- Front cover of a robot's thigh, which also houses a mains adapter that gives off about 10 W.
- Datum: hip axis; the knee is at z −288; x left, y back, mm.
- The back cover is 94 wide and starts at y 14.3.
- Inside, two holders reach x ±44.85 between y −10 and 10, at z −63 to −90 and z −198 to −225.
- Screws of 2.9 mm enter them at x ±47, y 0, z −82 and −206.
- Three leads of 2.2 mm pass in front of the lower holder, as far forward as y −18.
- The bridges of the hip and knee forks lie beyond z −47 and z −241. Inside the cover, ribs on the forks and holders reach forward to y −21 within x ±26, at z −47 to −69 and z −219 to −241.
- Warm air should leave at the side x −47, between the two holders.
- Both legs use the same piece: 10 a year, indoors.

The cover is a trough with a 2 mm wall, 94 mm wide to match the back cover. It ends at y 14, which leaves a 0.3 mm seam. Lengthwise it runs from z −47.5 to −240.5 and keeps clear of both joints.

Its front stands at y −27 at the hip, −31 in the middle and −24 at the knee. Even at the knee end the inner face is at y −22, so the leads have room, and the knee fork's ribs clear it by 1 mm. The slight swell also breaks up a long flat face.

Six slots, 4 mm wide and 40 mm long, let the adapter's warm air out on the side asked for. They stand in two rows of three, with an 8 mm band left between the rows to keep that side stiff.

Four side screws hold the cover, in 3.4 mm holes that allow for small errors. I print it upright in PLA. The slots then run along the build direction and need no support, and a wide brim steadies the tall thin edge.

The model, in CadQuery:

```python
"""Thigh front shell."""

import cadquery as cq

THIGH = 288
WALL = 2
CLEAR_M3 = 3.4
THIGH_SEAM = 14
THIGH_HALF = 47
THIGH_FRONT_ROWS = [(-47.5, THIGH_HALF, -27, 60, 12), (-150, THIGH_HALF, -31, 60, 12), (47.5 - THIGH, THIGH_HALF, -24, 60, 12)]
THIGH_SCREW_IN = 82
THIGH_VENT_ROWS = ((-188, -148), (-140, -100))
THIGH_VENT_PITCH = 8
SIDE_VENT_Y = (-2, 28)
SIDE_VENT_COUNT = 3
VENT_W = 4

THIGH_SIDE_SCREWS = [(0, z) for z in (-THIGH_SCREW_IN, THIGH_SCREW_IN - THIGH)]


def faceted(row, inset=0):
    """A limb shell's section: a rectangle with chamfered corners, all edges blended."""
    _, half, front, back, corner = row
    half, front, back, c = half - inset, front + inset, back - inset, corner - 0.586 * inset
    points = [(half - c, front), (half, front + c), (half, back - c), (half - c, back),
              (c - half, back), (-half, back - c), (-half, front + c), (c - half, front)]
    return cq.Sketch().polygon(points + points[:1]).vertices().fillet(0.7 * corner - inset)


def passes(places, reach, d=CLEAR_M3):
    """Clearance holes along x, through both side walls."""
    return cq.Workplane("YZ").pushPoints(places).circle(d / 2).extrude(reach, both=True)


def vents(wall, depth, centre, rows, pitch, count):
    """Rows of upright slots, cut from the plane wall inward."""
    places = [(centre + (i - (count - 1) / 2) * pitch, (low + top) / 2) for low, top in rows for i in range(count)]
    low, top = rows[0]
    return wall.pushPoints(places).slot2D(top - low, VENT_W, 90).extrude(depth)


def skin(rows, inset=0):
    """A body through the rows, with a crease at each."""
    sections = [faceted(row, inset).moved(cq.Location(cq.Vector(0, 0, row[0]))) for row in rows]
    return cq.Workplane("XY").placeSketch(*sections).loft(ruled=True)


def tube(rows):
    return skin(rows).cut(skin(rows, WALL))


def side_vents(y):
    """Air that has passed the adapter leaves here.."""
    wall = cq.Workplane("YZ", origin=(-THIGH_HALF, 0, 0))
    return vents(wall, WALL + 1, y, THIGH_VENT_ROWS, THIGH_VENT_PITCH, SIDE_VENT_COUNT)


behind_seam = cq.Workplane("XZ", origin=(0, THIGH_SEAM, 0)).rect(4 * THIGH_HALF, 3 * THIGH).extrude(-100)

result = (
    tube(THIGH_FRONT_ROWS)
    .cut(behind_seam)
    .cut(passes(THIGH_SIDE_SCREWS, THIGH_HALF + 0.5))
    .cut(side_vents(SIDE_VENT_Y[0]))
)
```
